Datum for this floor plate is the centre of a robot's foot, x toward the connectors, in mm. It closes the foot from below, carries two circuit boards and spreads the heat of two brake resistors, which give off 730 W for up to 0.25 s. The foot's recess has a radius of 103.2, blended by 45 radii into sides at y = ±68.4 that end at x = 132.4; bosses of 13 radius at (-65, ±81) cut into it, and its corners, beside them and at x = 132.4, have a radius of 8. Between gasket and bench there is 3.5 of height. M4 screws enter from below at (-94, 0), (10, ±94) and (108, ±60). M3 board posts stand at (-65.5, ±45.5), (35.5, ±45.5), (50.5, ±40.5) and (107.5, ±40.5), and M3 studs for resistors and thermal switch at (12, 66), (-34, 66) and (-24, 82). The yearly need is 400.

Height and heat settle this plate. A countersunk M4 head needs 2.2 mm of depth and the room is 3.5 mm, so 3 mm sheet takes the heads flush and still clears the bench by about 0.5 mm.

Aluminium 5052-H32 conducts well and is soft enough for self-clinching posts and studs, which need no nuts below. Their holes are 4.2 and 3 mm. The plate weighs about 0.3 kg, so a burst of 730 W × 0.25 s = 183 J warms it by less than 1 K on average; repeated braking is what the thermal switch watches.

The outline is laser-cut, 0.8 mm inside the recess all round, with notches for the two bosses. It stays flat, since the foot's walls give the depth.

CAD program (build123d, mm):

```python
"""Bottom plate. Closes the foot, carries both boards and spreads the brake resistors' heat"""

import functools
import math
from types import SimpleNamespace as Sizes
from build123d import *

METRIC = {
    2: Sizes(head=3.8, pitch=0.4, clear=2.4, key=1.5),
    2.5: Sizes(head=4.5, pitch=0.45, clear=2.9, key=2),
    3: Sizes(head=5.5, pitch=0.5, clear=3.4, key=2.5),
    4: Sizes(head=7, pitch=0.7, clear=4.5, key=3),
    5: Sizes(head=8.5, pitch=0.8, clear=5.5, key=4),
    6: Sizes(head=10, pitch=1, clear=6.6, key=5),
    8: Sizes(head=13, pitch=1.25, clear=9, key=6),
}
SINK = 2.24  # ISO 10642 head, in diameters


def circle_of(pcd, count, m, length=0, first=0.0):
    """A screw circle: its diameter, thread, screw length and the angles of its screws."""
    return Sizes(pcd=pcd, m=m, length=length, angles=[first + 360 * k / count for k in range(count)])


PILOT_END = -20
LIP_WALL = 3.5
BAND_THICK = 2
SKIRT = 3
REAR_FLANGE = 1.5
SHIELD_PLUG = 8
SHIELD_FLOOR = 5.5
SHIELD_DISH = 4
BALL_WIDTH, BRAKE_LENGTH, ENCODER_LENGTH = 7, 12, 8
RETAINER = Sizes(thick=1, groove=1.1, depth=0.8, ledge=2, gap=8)
FRONT_PLAY = 0.1
WEB = 1.5
SEAL_GAP = 0.2
FLAT_DEPTH = 1.5
RING_SHOULDER = 0.8
PILLAR = (7, 13)
POSTS = circle_of(62, 3, 3, 6)
GEAR_EFFICIENCY = 0.7
SHORT_POST = 5
ANCHOR = Sizes(posts=circle_of(40, 2, 3, first=135), thick=1.52, ring=19, arm=6.4, eye=9, peg=4, peg_at=32)


def drive(**sizes):
    """The sizes of one of the robot's joint drives. The foot's outline uses only r, the joint's outer radius."""
    s = Sizes(**sizes)
    s.r, s.rated = s.skin / 2, min(int(s.motor_torque * s.ratio * GEAR_EFFICIENCY), s.gear_rated)
    s.lip = s.skin - 2 * BAND_THICK
    s.rim, s.rim_bore = s.lip - 2 * LIP_WALL, s.spline + 4
    s.counterbore, s.flange, s.pilot = s.skin - 5.6, s.skin - 6.4, s.spline + 6
    s.body, s.can = s.pilot - 0.4, s.stator + 5.6
    s.roller, s.register, s.cup_room = s.spline + 2, s.spline - 1, round(s.teeth + 3)
    s.nose, s.hub = s.sensor_screws.pcd + s.sensor_screws.m + 3, s.sensor_screws.pcd + s.sensor_screws.m + 8
    s.bore, s.sensor_bore, s.joint_ring = s.tube - 2.5, s.tube - 2, s.shaft_bore + 7
    s.clamp = s.cup_screws.pcd + METRIC[s.cup_screws.m].head + 1
    s.brake_seat, s.ring_seat, s.tube_seat = s.rear_ball[0] - 1, s.rear_ball[0] - 2, s.tube - RING_SHOULDER
    s.flats = s.brake_seat - 2 * FLAT_DEPTH
    s.lead_circle, s.reader_circle, s.winding_room = s.stator - 8, s.motor_ring + 9, s.stator - 2 * s.stack_rim + 2
    s.gear_seal = round((s.cup_room + s.gear_screws.pcd - METRIC[s.gear_screws.m].clear) / 2)
    s.flange_dowel_angle = 180 + 180 / len(s.flange_screws.angles)
    s.roller_top = s.seat + s.roller_width
    s.nose_top, s.plate_under = s.roller_top + 2.5, s.roller_top + 1.5
    s.sensor_top = s.plate_under + s.plate
    s.cup_face = s.seat - 1
    s.clamp_top = s.cup_face - s.boss_height
    s.spline_top = s.cup_face - s.cup
    s.spline_end = s.spline_top - s.spline_width
    s.shaft_top, s.seal_top = s.spline_end - 0.5, s.spline_end - 1
    s.ball_top = s.seal_top - s.rotor_seal[2] - SEAL_GAP - RETAINER.thick
    s.web_top = s.ball_top - BALL_WIDTH - FRONT_PLAY
    s.web_end, s.land_end = s.web_top - WEB, s.shaft_top - s.tube_seal[2] - 1
    s.pilot_end = max(PILOT_END, s.spline_top - SKIRT)
    s.anchor_top = s.sensor_top + SHORT_POST + ANCHOR.thick
    s.wall_end = s.spline_end - s.wall
    s.winding_top = s.wall_end - 1
    s.stack_top = s.winding_top - (s.winding - s.stack) / 2
    s.shield_top = s.winding_top - s.winding - 1.5
    s.shield_end = s.shield_top - SHIELD_PLUG - REAR_FLANGE
    s.floor_top, s.rear_boss = s.shield_top + SHIELD_DISH, min(s.rear_ball[1] + 5, s.rotor - 1)
    s.boss_top, s.rear_ball_top = s.floor_top + 3, s.floor_top + 3.5
    s.disc_start = s.rear_ball_top - BALL_WIDTH - 0.5
    s.brake_top = s.floor_top - SHIELD_FLOOR
    s.brake_end = s.brake_top - BRAKE_LENGTH
    s.shaft_end, s.tube_end = s.brake_end - 4, s.brake_end - ENCODER_LENGTH
    s.posts_on_brake = s.brake > POSTS.pcd
    s.joint_ring_top, s.heat_plate_top = s.shaft_end - 0.7, s.shield_end - PILLAR[1]
    s.post_foot, s.post = (s.brake_end, 14) if s.posts_on_brake else (s.shield_end, 18)
    s.board_top = s.post_foot - s.post
    return s


LARGE = drive(
    name="Large", skin=138, seat=-5, wall=12.5, plate=12, spoke=5, tube=25, shaft_bore=27, rim_m=4, rim_screw=10, rim_step=18,
    gear=32, ratio=160, gear_rated=178, gear_peak=484, spline=110, spline_width=14, teeth=81.28, cup=23.8, boss=52, boss_height=6, boss_bore=26,
    roller_width=19, roller_pitch=80, front_ball=(50, 65), rear_ball=(40, 52), tube_ball=(37, 7), rotor_seal=(55, 65, 5), tube_seal=(25, 32, 4),
    stator=100, stack=22, winding=34, air=75, rotor=62, stack_rim=2.5, slots=24, poles=28, motor_torque=1.75, amps=11.8, rpm=2400,
    brake=76, brake_torque=2.3, motor_ring=53, pillar_circle=84,
    gear_screws=circle_of(100, 12, 5, 60), cup_screws=circle_of(40, 8, 8, 20), sensor_screws=circle_of(62, 8, 6, 18, 22.5),
    flange_screws=circle_of(124, 12, 4, 12), wave_screws=circle_of(43, 4, 3, 20), brake_screws=circle_of(69, 3, 3, 16, 60),
    grams=dict(outer_ring=605, inner_ring=700, spline=445, flexspline=160, wave=248, stack=374, windings=288, rotor=205, brake=234, brake_disc=31))
FLARE_TOP = 182
FLARE_RADIUS = 400
BOX_END, BOX_HEIGHT, BOX_HALF, BOX_CORNER, BOX_BLEND, BOX_DRAFT = 148, 70, 71, 8, 40, 2
RAIL_HEIGHT = 10
BOLTS = [(x, side * y) for x, y in ((-65, 81), (84, 93)) for side in (1, -1)]
SPOT_FACE = 16
FOOT_WALL = 5
END_WALL = 18
SHEET = 3.04
PLATE_PLAY = 0.8
PLATE_SCREW = Sizes(m=4, length=12)
PLATE_SCREWS = [(-94, 0), (10, 94), (10, -94), (108, 60), (108, -60)]
STANDOFF = 4.2
RESISTOR = Sizes(at=[(12, 66), (-34, 66)], size=(20.7, 15.8, 4.8), hole=5.3, legs=12, pitch=10.2, ohms=8.2, stud=Sizes(m=3, length=12))  # TO-247, in parallel
THERMAL_SWITCH = Sizes(at=(-24, 82), size=(15.2, 10.2, 4.5), hole=2.8, legs=12, pitch=5.1, opens=80)  # TO-220, beside the resistors
CONTROLLER = Sizes(size=(110, 100), x=-15, plugs=dict(lan1=(46, 0), lan2=(46, 32), link=(46, -24), watch=(14, -43), bus_out=(-2, -14)))
POWER = Sizes(size=(66, 90), x=79, plugs=dict(power=(22, -30), io=(27, -12), safety=(27, 8), release=(27, 22), link=(-27, -24), watch=(-27, 1), power_out=(-24, 19),
                                              resistor=(-17, 39), control_out=(15, 39), thermal=(-27.5, 30)))
BOARD_INSET = 4.5


def broken(corners):
    """(radius, z) along a half section given as (diameter, z) or (diameter, z, chamfer)."""
    points, out = [Vector(c[0] / 2, c[1]) for c in corners], []
    for k, corner in enumerate(corners):
        here, beside = points[k], (points[k - 1], points[(k + 1) % len(points)])
        out += [here + (p - here).normalized() * corner[2] for p in beside] if len(corner) > 2 else [here]
    return [(p.X, p.Y) for p in out]


def section(corners):
    """That half section as a face on XZ, to revolve about Z."""
    return Face(Wire.make_polygon([(r, 0, z) for r, z in broken(corners)]))


def spun(corners):
    return Solid.revolve(section(corners), 360, Axis.Z)


def from_above(points, z):
    """Places whose z points out of a face that looks up: holes and screws run toward their -z."""
    return [Pos(x, y, z) for x, y in points]


def from_below(points, z):
    return [Pos(x, y, z) * Rot(180, 0, 0) for x, y in points]


def drilled(d, depth, above=0):
    return spun([(0, above), (d, above), (d, -depth), (0, -depth)])


def countersunk(m, depth, above=1.0):
    """For an ISO 10642 screw whose head's face lies at z = 0; the cone runs out above it."""
    head, clear = SINK * m, METRIC[m].clear
    return spun([(0, above), (head + 2 * above, above), (clear, (clear - head) / 2), (clear, -depth), (0, -depth)])


def cut(tool, places):
    """Subtracts a copy of the tool at each place from the part that is being built."""
    add([place * tool for place in places], mode=Mode.SUBTRACT)


def flare(z):
    """Radius of the base at that height: an arc, which ends in a skirt as high as the rails."""
    return LARGE.r + FLARE_RADIUS - math.sqrt(FLARE_RADIUS ** 2 - (FLARE_TOP - max(z, RAIL_HEIGHT)) ** 2) + max(RAIL_HEIGHT - z, 0) * math.tan(math.radians(BOX_DRAFT))


def foot_outline(z, wall=0.0, end_wall=0.0):
    """The foot's plan at that height: the flare, blended into the connector box."""
    lean = (BOX_HEIGHT - z) * math.tan(math.radians(BOX_DRAFT))
    r, half, end, blend = flare(z) - wall, BOX_HALF + lean - wall, BOX_END + lean - end_wall, BOX_BLEND + wall
    centre = Vector(math.sqrt((r + blend) ** 2 - (half + blend) ** 2), half + blend)
    leave = centre.normalized() * r
    with BuildSketch(Plane.XY.offset(z), mode=Mode.PRIVATE) as plan:
        with BuildLine():
            ThreePointArc(leave, (-r, 0), (leave.X, -leave.Y))
            for side in (-1, 1):
                RadiusArc((leave.X, side * leave.Y), (centre.X, side * half), -side * blend)
                Line((centre.X, side * half), (end - BOX_CORNER, side * half))
                RadiusArc((end - BOX_CORNER, side * half), (end, side * (half - BOX_CORNER)), side * BOX_CORNER)
            Line((end, BOX_CORNER - half), (end, half - BOX_CORNER))
        make_face()
    return plan.sketch.face()


@functools.cache
def plate_recess(inset=0.0):
    """Plan of the recess for the bottom plate, or of a line so far inside it, on z = 0."""
    with BuildSketch(mode=Mode.PRIVATE) as plan:
        add(foot_outline(0, FOOT_WALL + inset, END_WALL + inset))
        with Locations(BOLTS[:2]):
            Circle(SPOT_FACE / 2 + FOOT_WALL + inset, mode=Mode.SUBTRACT)
        fillet(plan.vertices().filter_by(lambda v: v.X < 0), BOX_CORNER)
    return plan.sketch.face()


def board_holes(board):
    return [(sx * (board.size[0] / 2 - BOARD_INSET), sy * (board.size[1] / 2 - BOARD_INSET)) for sx in (-1, 1) for sy in (-1, 1)]


BASE_POSTS = [(board.x + x, y) for board in (CONTROLLER, POWER) for x, y in board_holes(board)]
STUDS = [*RESISTOR.at, THERMAL_SWITCH.at]

with BuildPart() as plate:
    extrude(plate_recess(PLATE_PLAY), SHEET, dir=(0, 0, 1))
    cut(countersunk(PLATE_SCREW.m, SHEET), from_below(PLATE_SCREWS, 0))
    cut(drilled(STANDOFF, SHEET), from_above(BASE_POSTS, SHEET))
    cut(drilled(RESISTOR.stud.m, SHEET), from_above(STUDS, SHEET))

result = plate.part
```
